- First gear on the motor shaft of a floor robot's wheel drive.
- Datum: the motor's mounting face, distances along the shaft.
- Shaft: 2 mm with a flat 0.5 mm from its axis. The flat runs from 2.7 to 7.4 mm.
- Mating gear: nylon, 45 teeth, module 0.5, 20 degrees, profile shift -0.3, face from 2.8 to 7.2 mm, centre 14.25 mm away. The stage must reduce 3.75:1.
- Load: 5 mN m at 4,600 rpm in normal running, about 22 mN m when the wheel jams. Both directions.
- Closed gear case, greased, room temperature.
- It must stay on the shaft without a further part.
- 600,000 a year, two in each robot.

A ratio of 3.75 against 45 teeth sets 12 teeth. So few would be undercut at the root, so the profile is shifted outward by 0.3, which matches the mate's shift and keeps the centre distance. Acetal runs well against the nylon gear, and moulding gives tooth and bore in one shot. The gate is on an end face, away from the teeth.

The bore is D-shaped and 0.06 mm under the shaft's size, so it holds by its press while the flat carries the torque. A short flare at the motor end guides it on. It is pushed home to where the flat begins, which sets its place without a shoulder.

In a jam the tooth force is 22 / 3 = 7.3 N. On 4.4 mm of face, with a form factor of 0.3, that is 11 MPa. Between bore and tooth root 1.5 mm of wall remains.

The part in OpenSCAD (millimetres):

```openscad
// Wheel pinion.

$fn = 96;

PRESS = 0.06;
INNER_PLANE = [2.8, 7.2];
GEAR_SHIFT = 0.3;
BACKLASH = 0.16;
LEAD_IN = 0.3;
WHEEL_STAGE = [0.5, 12];  // module and teeth
MOTOR_SHAFT = 2;
MOTOR_FLAT = INNER_PLANE[0] - 0.1;

pressure = 20;
lead_angle = 26;
arc_steps = 12;
eps = 0.01;

function involute(angle) = tan(angle) * 180 / PI - angle;

function polar(r, angle) = r * [cos(angle), sin(angle)];

function cross2(u, v) = u.x * v.y - u.y * v.x;

// Points of the arc from a through b to c.
function arc(a, b, c) =
    let (
        u = b - a,
        v = c - a,
        centre = a + [v.y * (u * u) - u.y * (v * v), u.x * (v * v) - v.x * (u * u)] / (2 * cross2(u, v)),
        p = a - centre,
        q = c - centre,
        sweep = atan2(cross2(p, q), p * q)
    )
    [for (i = [0:arc_steps])
        let (t = sweep * i / arc_steps)
        centre + [p.x * cos(t) - p.y * sin(t), p.x * sin(t) + p.y * cos(t)]];

// Involute teeth of 20 degrees, with a tooth toward +x.
module teeth(size, count) {
    pitch = size * count / 2;
    base = pitch * cos(pressure);
    tip = pitch + size * (1 + GEAR_SHIFT);
    root = pitch - size * (1.25 - GEAR_SHIFT);
    foot = max(base, root);

    function half(r) =
        (90 + (2 * GEAR_SHIFT * tan(pressure) - BACKLASH / 2) * 180 / PI) / count
        + involute(pressure) - involute(acos(base / max(r, base)));
    function on(k, r, flank) = polar(r, 360 * k / count + flank * half(r));

    polygon([for (k = [0:count - 1]) each concat(
        foot > root ? [on(k, root, -1)] : [],
        arc(on(k, foot, -1), on(k, (foot + tip) / 2, -1), on(k, tip, -1)),
        arc(on(k, tip, 1), on(k, (foot + tip) / 2, 1), on(k, foot, 1)),
        foot > root ? [on(k, root, 1)] : []
    )]);
}

// The section of a motor's D shaft.
module flatted(d, less = 0) {
    difference() {
        circle(d = d - less);
        translate([d / 4 - less / 2, -d]) square([d, 2 * d]);
    }
}

// The D section widens toward the end where the shaft enters.
module lead_in(d, less) {
    r = (d - less) / 2;
    flat = d / 4 - less / 2;
    out = eps * tan(lead_angle);
    in = LEAD_IN * tan(lead_angle);

    intersection() {
        translate([0, 0, -eps])
            cylinder(h = LEAD_IN + eps, r1 = r + out, r2 = r - in);
        rotate([90, 0, 0])
            linear_extrude(height = 4 * d, center = true)
                polygon([[-d, -eps], [flat + out, -eps], [flat - in, LEAD_IN], [-d, LEAD_IN]]);
    }
}

// It is pressed on up to the end of the shaft's flat.
module shaft_bore(d, height) {
    translate([0, 0, -eps])
        linear_extrude(height = height + 2 * eps)
            flatted(d, PRESS);
    lead_in(d, PRESS - LEAD_IN);
}

height = INNER_PLANE[1] - MOTOR_FLAT;

translate([0, 0, MOTOR_FLAT])
    difference() {
        linear_extrude(height = height)
            teeth(WHEEL_STAGE[0], WHEEL_STAGE[1]);
        shaft_bore(MOTOR_SHAFT, height);
    }
```
